- Locks a valve's gate shut without air, and switches the opening air. 400 a year.
- Datum: the back of the lock bar, on the pin's axis. The bar is 8 mm thick.
- Shut: the bar's lower edge is an 8° ramp, 9.97 mm above the axis at the datum and lower toward the front. It presses down with up to 1,610 N. Friction must hold it.
- Open: the bar offers a 45° dimple, 16.7 mm at its floor and 1.2 mm deep. Closing air must override this hold.
- Behind the datum: 20 mm guide bore, 50 mm cylinder from 20.5 mm, end cap at 34.5 mm.
- Seals in the guide at 9.3 and 17.7 mm. The cylinders' port lies between them: vented forward when locked, fed from behind when released.
- Spring: 14 mm across, 34.5 mm long when locked. Release travel 5.5 mm.
- Release air: 4.5 bar. Needed: an estimated 700 N.
- 50 °C, up to 120 °C while the valve is baked out; greased.

Wedge, valve spool and release piston are one piece, so the cylinders cannot be fed before the wedge has moved. The pin is turned from 420, hardened and ground, because the cone slides under load.

The nose is an 8° cone, 3 mm long. Under 1,610 N it is pushed back by 1,610 × tan 8° = 226 N. Friction acts on the cone and in the guide, so a coefficient above 0.07 holds it. In front of the cone a 45° tip enters the dimple; at that angle closing air can push it out.

The shank is 19.94 mm with an 18 mm waist. Locked, the waist bridges the front seal and vents the cylinders. After 5.5 mm it bridges the rear seal and feeds them. Its ends taper gently to spare the O-rings.

The 49.85 mm head is sealed in the 50 mm cylinder, which gives 1,649 mm² × 0.45 MPa = 742 N, a thin margin over 700 N that must be tested. It stops 2.5 mm short of the cylinder's floor, so the wedge can follow as the gate's seal settles. The spring sits in a 14.5 mm bore.

Baking can jam the pin. From 20 to 120 °C the aluminium body outgrows the steel bar and stems by about 240 mm × 0.000013 × 100 = 0.31 mm, so in a valve shut hot the wedge goes 0.31 / tan 8° = 2.2 mm further in. As the valve cools, the seal is squeezed 0.31 mm more. At roughly 2,000 N/mm this adds 620 N to the 1,610 N, and the 742 − 700 = 42 N to spare may not free the pin. So the valve must be baked with its gate open, and shut only once it has cooled.

CAD program (CadQuery, mm):

```python
"""Lock pin."""

import math
import cadquery as cq

LOCK_D = 19.94
LOCK_L = 29
LOCK_HEAD_D, LOCK_HEAD_T, LOCK_BOSS_D, LOCK_BOSS_T = 49.85, 5.5, 25, 0.5
WEDGE_ANGLE, WEDGE_L, TIP_L = 8, 3, 1.5  # a cone that holds by friction, and a 45 degree tip that doesn't
SPOOL_D, SPOOL_FROM, SPOOL_TO, SPOOL_TAPER = 18, 6.2, 15.2, 2.7
HEAD_GROOVE = (46.5, 24.9, 2.7)
SPRING_SEAT = 14.5
WEDGE = math.tan(math.radians(WEDGE_ANGLE))
TIP_D = LOCK_D - 2 * WEDGE_L * WEDGE - 2 * TIP_L
LOCK_SHANK = LOCK_L - LOCK_HEAD_T - LOCK_BOSS_T
LOCK_NOSE = [(TIP_D, -WEDGE_L - TIP_L), (TIP_D + 2 * TIP_L, -WEDGE_L), (LOCK_D, 0)]
LOCK_WAIST = [(LOCK_D, SPOOL_FROM), (SPOOL_D, SPOOL_FROM + SPOOL_TAPER), (SPOOL_D, SPOOL_TO - SPOOL_TAPER), (LOCK_D, SPOOL_TO)]
LOCK_HEAD = [(LOCK_D, LOCK_SHANK), (LOCK_BOSS_D, LOCK_SHANK), (LOCK_BOSS_D + 1, LOCK_L - LOCK_HEAD_T),
             (LOCK_HEAD_D, LOCK_L - LOCK_HEAD_T), (LOCK_HEAD_D, LOCK_L)]
SHANK_RELIEF = (19.4, LOCK_SHANK - 1.5, 1.5)
profile = [(0, -WEDGE_L - TIP_L), *LOCK_NOSE, *LOCK_WAIST, *LOCK_HEAD, (SPRING_SEAT, LOCK_L), (SPRING_SEAT, 0), (0, 0)]
grooves = [HEAD_GROOVE, SHANK_RELIEF]

piece = (
    cq.Workplane("XZ")
    .polyline([(d / 2, z) for d, z in profile])
    .close()
    .revolve(360, (0, 0, 0), (0, 1, 0))
)
for root, start, width in grooves:
    ring = (
        cq.Workplane("XZ")
        .moveTo(root / 2, start)
        .rect(root, width, centered=False)
        .revolve(360, (0, 0, 0), (0, 1, 0))
    )
    piece = piece.cut(ring)

result = piece
```
